- Fixed anchor for the bolt that tensions a small toothed belt in a robot's forearm.
- Datum: the milled pad it stands on.
- Pad: 6 mm thick, two M3 threads right through it, 18 mm apart, square to the bolt.
- Tension bolt: M3 × 25, parallel to the pad, 9.5 mm above it, midway between the threads. It screws into a sliding motor plate whose tab stands 15 mm in front of the line through the two threads, ±2 mm.
- A cover's roof lies 18 mm above the pad.
- Belt pull on the bolt: 100 N at most, steady.
- Indoor air, 300 a year.

The bolt's head has to push against something fixed while its thread draws the motor plate closer. A plain block does that: 12 mm along the bolt, 28 mm wide, 14 mm high, milled from mild steel bar, drilled and zinc plated. A bent bracket would save little and would flex as the bolt is turned.

All three holes are plain 3.4 mm clearance holes, so there is no thread to cut. The bolt's hole crosses between the two fixing holes with 5.6 mm of steel on each side.

The pull acts 9.5 mm above the pad and tips the block over its front edge, 6 mm from the screws: 100 × 9.5 / 6 = 158 N, or 79 N a screw. M3 × 20 screws go through the 14 mm height and engage 6 mm. Their heads end 17 mm up, 1 mm under the roof.

The model, in CadQuery:

```python
"""Tension block."""

import cadquery as cq

CLEARANCE = {2.5: 2.9, 3: 3.4, 4: 4.5, 5: 5.5, 6: 6.6, 8: 9}
MOTOR_PAD_Y = 28
TENSION_Y, TENSION_BLOCK = 37.5, (12, 14, 28)

TENSION_SCREWS = [(TENSION_BLOCK[0] / 2, z * (TENSION_BLOCK[2] / 2 - 5)) for z in (-1, 1)]

result = (
    cq.Workplane("XY")
    .box(TENSION_BLOCK[0], TENSION_BLOCK[2], TENSION_BLOCK[1], centered=(False, True, False))
    # Fixing screws
    .faces(">Z")
    .workplane(origin=(0, 0, 0))
    .pushPoints(TENSION_SCREWS)
    .hole(CLEARANCE[3])
    # Tension bolt
    .faces("<X")
    .workplane(origin=(0, 0, TENSION_Y - MOTOR_PAD_Y))
    .hole(CLEARANCE[3])
)
```
